This block joins the carbon keel of a powered prosthetic foot to the ankle hinge and its actuator. Datum: the keel's top face under the ankle axis; x to the heel, z up, in mm.

- Keel: flat, two M8 bolts from below at x 7.5, y ±14.
- Ankle axis: z 29. Two bushes, 14 outside and 11 long, flanges 20 x 1, inside a fork 45 wide. 4.9 kN each.
- Actuator hinge: x 24.9, z 9.4. It grips a 7.97 pin either side of an eye 18 wide, radius 8. Pull 8.5 kN, upward and 11° toward the toe.
- Toe-up stop: the shank lands 20 to 28 ahead of the axis with 7.3 kN, on a plane 13.4 from the axis that falls 15.9° toward the toe. Two glued pads, 9 x 8, lie on the same plane, 12 ahead of the axis at y ±16.5.
- Sensor case: 18 wide, on a floor at z 15.5; M2 screws at x -21.3, y ±5.5.
- M3 screws: cover, both flanks, x -9.3, z 13.3; pin, left flank, x 16.4, z 9.4.
- Sweat and splashes. 150 a year.

Every interface needs a true position to the others, and 150 a year pays for no forging die, so the block is milled from 7075-T7351 and anodised against sweat. It is 42.8 mm wide, which leaves 0.1 mm a side in the fork once the bush flanges are on.

An 18.4 mm channel runs through the top. It holds the sensor case on a flat floor that drains, and it leaves two walls 12.2 mm thick for the bushes and the pin. Behind, the channel opens right through for the actuator's eye.

The pin's eyes are R7.5 below and behind. The pull goes upward, so the back rises in an R13.5 arc to a shoulder and leaves 8 mm of metal straight above the pin and 10 mm in line with the greatest pull. Pressure on the eyes is 8,500 / (2 x 12.2 x 7.97) = 44 MPa.

The eyes settle the temper. The pin is pressed in with 0.03 mm, which leaves a lasting hoop tension of up to about 200 MPa round it; across the plate's thickness 7075-T6 can crack in salt sweat from about 50 MPa, and anodising doesn't prevent that. T7351 withstands about 300 MPa. It yields at about 390 MPa, a seventh less than T6, which is still nearly twice the fit's tension.

A pocket 7.5 mm deep lightens the base ahead of the keel bolts.

CAD program (FreeCAD, mm):

```python
"""Foot block, milled from 7075-T7351: in T6 the eyes could crack in sweat round the pressed-in pin."""

import math
import FreeCAD as App
import Part
from FreeCAD import Vector

LEAN = 7  # the shank leans forward so far as drawn
SWING = 25  # each way from upright
SOLE_TILT = 10.5
ANKLE_HEIGHT = 29  # above the keel
LOWER_PIN = (26, -18)  # the actuator's hinge from the ankle axis, square to the shank and along it


def turned(point, degrees, about=(0, 0)):
    """A point of a side view, turned anticlockwise about the origin and then set at another place."""
    c, s = math.cos(math.radians(degrees)), math.sin(math.radians(degrees))
    return (about[0] + point[0] * c - point[1] * s, about[1] + point[0] * s + point[1] * c)


ANKLE = (0, ANKLE_HEIGHT)  # from the block's datum
CRANK = turned(LOWER_PIN, LEAN - SOLE_TILT, ANKLE)  # the actuator's hinge, from the block's datum
STOP_TILT = SWING - SOLE_TILT  # the shank against the block, toe fully up
OVERRUN = 1.4  # the stop pads give so many degrees; then the frame's toe lands on the block and takes the user's weight
PITCH = {2: 0.4, 2.5: 0.45, 3: 0.5, 4: 0.7, 5: 0.8, 6: 1, 8: 1.25}
RUN_OUT = 3  # pitches drilled beyond a blind thread
LEAD_IN = 0.4
RUNNING = 0.03
ROOT_BOLTS = [(7.5, y) for y in (-14, 14)]
BLOCK_Y, BLOCK_FRONT, BLOCK_REAR, BLOCK_NOSE_R, DECK_Z = 21.4, -46, 25, 10, 17
BOSS_R, CRANK_R, SHOULDER = 11.5, 7.5, (17, 27)
CREST_R = 13.5  # the crank's back, which bears the actuator's pull, rises in this arc to the shoulder
STOP_R = 13.4  # the stop face, and the frame's land that meets it, lie so far from the axis
SLOT_Y, SLOT_FLOOR, SLOT_END, SLOT_R = 9.2, 15.5, 11.5, 4.5
BASE_POCKET = ((-40, -2), 17, 7.5, 6)  # it lightens the block where the keel doesn't bear: from and to, half width, depth, radius
ROOT_THREAD, COVER_SCREW, COVER_THREAD = 12.5, (-9.3, 13.3), 8
ANKLE_SEAT = 14
PIN_BORE = 8
PIN_D = PIN_BORE - RUNNING
CRANK_BORE = PIN_D - 0.03  # the lower pin is pressed into the crank's eyes, and runs only in the bushes between them
PIN_FLAG, FLAG_THREAD = (8.5, 6, 3.5, 2), 6  # the lower pin's flag: to its screw, radius at the pin and at the screw, thickness
FLAG_SCREW = (CRANK[0] - PIN_FLAG[0], CRANK[1])
CASE_SCREWS, CASE_THREAD = [(-21.3, y) for y in (-5.5, 5.5)], 5
LAND_X = (-28, -20)


def in_side_view(point, y=0):
    """A point of a side view, set in space."""
    return Vector(point[0], y, point[1])


def arc(centre, radius, start, end):
    """The start, middle and end of the shorter arc about a centre."""
    middle = centre + ((start - centre) + (end - centre)).normalize() * radius
    return [start, middle, end]


def rounded(before, corner, after, radius):
    """The arc that rounds a corner between two neighbours."""
    a, b = (before - corner).normalize(), (after - corner).normalize()
    half = a.getAngle(b) / 2
    centre = corner + (a + b).normalize() * (radius / math.sin(half))
    reach = radius / math.tan(half)
    return arc(centre, radius, corner + a * reach, corner + b * reach)


def outline(stations):
    """A face from points [p] and arcs [start, middle, end], joined by straight lines."""
    edges = []
    for before, station in zip(stations[-1:] + stations[:-1], stations):
        if (station[0] - before[-1]).Length > 1e-6:
            edges.append(Part.LineSegment(before[-1], station[0]).toShape())
        if len(station) == 3:
            edges.append(Part.Arc(*station).toShape())
    return Part.Face(Part.Wire(edges))


def tangent(centre, radius, point, side):
    """Where a line from the point touches the circle."""
    away = math.degrees(math.atan2(point[1] - centre[1], point[0] - centre[0]))
    return turned((radius, 0), away + side * math.degrees(math.acos(radius / math.dist(centre, point))), centre)


def brick(x, y, z):
    """A box between the least and the greatest value on each axis."""
    return Part.makeBox(*(max(v) - min(v) for v in (x, y, z)), Vector(min(x), min(y), min(z)))


def uprights(shape, x):
    """The upright edges at that x."""
    return [e for e in shape.Edges
            if abs(e.CenterOfMass.x - x) < 0.01 and e.BoundBox.ZLength > 1 and e.BoundBox.YLength < 0.01]


def on_flank(point, side):
    """The place of a hole at a point of a side view, on one flank, and its direction inward."""
    return in_side_view(point, side * BLOCK_Y), Vector(0, -side, 0)


def blind_thread(d, depth, place, inward):
    """A blind tapped hole: the thread, and the core hole beyond it."""
    core = round(d - PITCH[d], 2) / 2
    thread = Part.makeCylinder(d / 2, depth, place, inward)
    return thread.fuse(Part.makeCylinder(core, RUN_OUT * PITCH[d], place + inward * depth, inward))


def mouth(d, place, inward, edge=LEAD_IN):
    """The lead-in of a bore."""
    return Part.makeCone(d / 2 + edge, d / 2, edge, place, inward)


def block_profile():
    """The foot block from the side: a flat deck, the stop face, the ankle boss and the crank."""
    stop = lambda x: turned((x, STOP_R), STOP_TILT + OVERRUN, ANKLE)
    heel, brow, tail, crest = (BLOCK_REAR, 0), stop(LAND_X[0] - 2), (CRANK[0] + CRANK_R, CRANK[1]), (CRANK[0] + CRANK_R - CREST_R, CRANK[1])
    back = tangent(crest, CREST_R, SHOULDER, -1)
    deck_end = (brow[0] - 2, DECK_Z)
    at = in_side_view
    return outline([
        [at((BLOCK_FRONT, 0))],
        [at(heel)],
        arc(at(CRANK), CRANK_R, at(tangent(CRANK, CRANK_R, heel, 1)), at(tail)),
        arc(at(crest), CREST_R, at(tail), at(back)),
        [at(SHOULDER)],
        arc(at(ANKLE), BOSS_R, at(tangent(ANKLE, BOSS_R, SHOULDER, 1)), at(tangent(ANKLE, BOSS_R, stop(-6), -1))),
        [at(stop(-6))],
        rounded(at(stop(-6)), at(brow), at(deck_end), 1.5),
        rounded(at(brow), at(deck_end), at((BLOCK_FRONT, DECK_Z)), SLOT_R),
        [at((BLOCK_FRONT, DECK_Z))],
    ])


def base_pocket():
    (start, end), half, depth, radius = BASE_POCKET
    pocket = brick((start, end), (-half, half), (0, depth))
    return pocket.makeFillet(radius, uprights(pocket, start) + uprights(pocket, end))


block = block_profile().translated(Vector(0, -BLOCK_Y, 0)).extrude(Vector(0, 2 * BLOCK_Y, 0))
block = block.makeFillet(BLOCK_NOSE_R, uprights(block, BLOCK_FRONT))
block = block.cut(brick((BLOCK_FRONT - 1, 40), (-SLOT_Y, SLOT_Y), (SLOT_FLOOR, 50)))

# the fork for the actuator's eye
fork = brick((SLOT_END, 40), (-SLOT_Y, SLOT_Y), (0, SLOT_FLOOR))
block = block.cut(fork.makeFillet(SLOT_R, uprights(fork, SLOT_END)))
block = block.cut(base_pocket())

for point, d in ((ANKLE, ANKLE_SEAT), (CRANK, CRANK_BORE)):
    block = block.cut(Part.makeCylinder(d / 2, 60, in_side_view(point, -30), Vector(0, 1, 0)))
    for side in (-1, 1):
        block = block.cut(mouth(d, *on_flank(point, side)))
for side in (-1, 1):
    block = block.cut(blind_thread(3, COVER_THREAD, *on_flank(COVER_SCREW, side)))
for x, y in CASE_SCREWS:
    block = block.cut(blind_thread(2, CASE_THREAD, Vector(x, y, SLOT_FLOOR), Vector(0, 0, -1)))
for x, y in ROOT_BOLTS:
    block = block.cut(blind_thread(8, ROOT_THREAD, Vector(x, y, 0), Vector(0, 0, 1)))
block = block.cut(blind_thread(3, FLAG_THREAD, *on_flank(FLAG_SCREW, -1)))

result = block.removeSplitter()
Part.show(result)
```
